Under a robot's turning platform sits a dog that stops it at 165° either way by pushing into a steel tube. Heights are above the fixed plate, radii from the turning axis.

The platform's underside is at 84 mm. The tube lies in a block, square to the radius at its middle, 252 mm from the axis and 37 mm up; its end faces are 44 mm to each side of that radius. The dog reaches it along a groove between 243 and 269 mm radius, in whose floor screw heads stand up to 25 mm. A switch cam at 216 to 243 mm radius reaches 62 mm. At mid-swing the dog stands opposite the tube.

The tube starts to fold at 70 kN. The dog must survive that undamaged, since only the tube is meant to be renewed. We need 60 a year.

Only a narrow blade fits the groove, and it takes 70 kN sideways, so strength decides the material: 42CrMo4, quenched and tempered, milled from the solid.

The blade is 20 mm thick, 3 mm clear of the groove's inner wall and, at its corners, 1.8 mm clear of the outer one, and ends 27 mm up, 2 mm over the screw heads. Its flanks are cut at 15°, so they lie flat on the tube's end at 165° on either side. That makes it 41 mm wide inside and 51 mm outside. The force acts 27 mm below the foot, square to the flank and so 15° off the blade's width. Along the width it gives 70,000 × cos 15° × 27 × 25.7 / 165,000 mm⁴ = 284 MPa, and across the thickness 70,000 × sin 15° × 27 × 9.6 / 30,600 mm⁴ = 153 MPa. One outer corner bears both, 437 MPa; the tempered steel yields at about 650 MPa in this thickness, so the blade stays straight.

The foot is 150 × 55 × 20 mm and passes the cam by 2 mm. Two M12 threads clamp it to the platform, and two 12 mm dowels, 122 mm apart, take the push. Their holes are blind, 16 mm deep, so the pins can't drop out.

The part in build123d (millimetres):

```python
"""Waist dog. z = 0 is the platform's underside, 84 mm above the fixed plate; x = y = 0 is the turning axis."""

import math
from build123d import *

WAIST_STOP = 165
STOP_R = 256
CRUSH_L = 76
CRUSH_CAP_T = 6
DOG_H = 57
DOG_BLADE = 20
DOG_FOOT = 20
DOG_HALF = 75
DOG_BACK = 211
DOG_ROW = 226
HARD_DOWEL = (12, 18)
HARD_DOWEL_SOCKET = 16
HIGH = (Align.CENTER, Align.CENTER, Align.MAX)
CUT = Mode.SUBTRACT


def both_sides(half):
    return half + [(x, -y) for x, y in reversed(half)]


def level(z):
    return Pos(0, 0, z)


def outline(points, radius=0):
    with BuildSketch(mode=Mode.PRIVATE) as sketch:
        turning = sum(a[0] * b[1] - a[1] * b[0] for a, b in zip(points, points[1:] + points[:1]))
        Polygon(*(points if turning > 0 else points[::-1]), align=None)
        if radius:
            fillet(sketch.vertices(), radius)
    return sketch.sketch


def slab(x0, x1, y0, y1, z0, z1, mode=Mode.ADD):
    with Locations(((x0 + x1) / 2, (y0 + y1) / 2, (z0 + z1) / 2)):
        Box(abs(x1 - x0), abs(y1 - y0), abs(z1 - z0), mode=mode)


def drill(at, points, d, depth):
    with Locations(*[at * Pos(*p) for p in points]):
        Cylinder(d / 2, depth, align=HIGH, mode=CUT)


CRUSH_HALF = CRUSH_L / 2 + CRUSH_CAP_T
DOG_TIP = [(x, y) for y, x in both_sides([(-r, (r * math.sin(math.radians(WAIST_STOP)) - CRUSH_HALF) / math.cos(math.radians(WAIST_STOP)))
                                          for r in (STOP_R - DOG_BLADE / 2, STOP_R + DOG_BLADE / 2)])]
DOG_BOLTS, DOG_DOWELS = ([(-x, -DOG_ROW), (x, -DOG_ROW)] for x in (40, 61))

with BuildPart() as part:
    slab(-DOG_HALF, DOG_HALF, -STOP_R - DOG_BLADE / 2, -DOG_BACK, -DOG_FOOT, 0)
    extrude(outline(DOG_TIP), -DOG_H)
    drill(level(0), DOG_BOLTS, 12, DOG_FOOT)
    drill(level(0), DOG_DOWELS, HARD_DOWEL[0], HARD_DOWEL_SOCKET)

result = part.part
```
